Switchgear cable covers hang on studs that drop into keyholes in the frame. We use 18 studs a row, so 2,700 a year.

Measure y back from the cover's front face. The cover is 2 mm steel sheet with an 8 mm hole for each stud. The frame sheet lies between y 25 and 27. Its keyhole has a 9 mm round end, and 23 mm below that a slot 5.4 mm wide ends, in which the stud rests. The operator can't see the keyholes while hanging the cover.

A cover weighs up to 85 N, and two studs may have to carry all of it. Someone may also pull forward on a hung cover with 250 N, perhaps all on one stud.

The stud stays on the cover for good and shows on its front. Rooms are indoors, sometimes damp.

Each stud bridges the gap from cover to frame and hooks in behind the frame sheet. It is a round piece with a neck, so I turn it from S235 bar. This steel welds well: the stud is welded into the cover from behind and painted with it.

A 12 mm head seats on the cover's front. The shank is 7.8 mm, which fits the 8 mm hole and passes the keyhole's 9 mm end. The neck is 5 mm thick and 2.6 mm long, so it has 0.3 mm of play on each side of the frame sheet and slides without rattling much. Behind it the full 7.8 mm laps the slot by 1.2 mm on each side. The tip is chamfered to find the hole blind.

Half a cover bends the shank with 43 × 24 / 46.6 = 22 MPa. The forward pull gives 250 / 19.6 = 13 MPa in the neck.

CAD program (build123d, mm):

```python
"""Cover stud. Welded into the cover from behind; its neck hangs in a keyhole of the frame.
The cover's front face lies in z = 0 and z points forward, so z is the brief's -y."""

from build123d import *

SHEET = 2  # frame and covers; every sheet is bent at an inside radius of one thickness
END_PLAY = 0.3
FRAME_Y = 25
STUD_D = 8
STUD_NECK = 5


def outline(points, r=0, mode=Mode.ADD):
    """A polygon with its corners rounded; a third number is that corner's own radius or, if negative, its chamfer."""
    face = Face(Wire.make_polygon([Vector(*p[:2]) for p in points]))
    radii = [p[2] if len(p) > 2 else r for p in points]
    for radius in sorted(set(radii) - {0}):
        corners = [Vector(*p[:2]) for p, own in zip(points, radii) if own == radius]
        vertices = [v for v in face.vertices() if Vector(v) in corners]
        face = face.fillet_2d(radius, vertices) if radius > 0 else face.chamfer_2d(-radius, -radius, vertices)
    add(face if face.normal_at().Z > 0 else -face, mode=mode)


def turned(profile, r=0, mode=Mode.ADD, about=Axis.Z):
    """A profile of (diameter, length along the axis), revolved."""
    across = Vector(1, 0, 0)
    with BuildSketch(Plane(about.position, across, across.cross(about.direction)), mode=Mode.PRIVATE) as half:
        outline([(d / 2, *rest) for d, *rest in profile], r)
    revolve(half.sketch.faces(), about, mode=mode)


shank, near, far = STUD_D - 0.2, END_PLAY - FRAME_Y, -FRAME_Y - SHEET - END_PLAY
with BuildPart() as stud:
    turned([(0, 3), (8, 3), (12, 1.5), (12, 0), (shank, 0), (shank, near), (STUD_NECK, near), (STUD_NECK, far), (shank, far), (shank, far - 2), (shank - 2, far - 3), (0, far - 3)])

result = stud.part
```
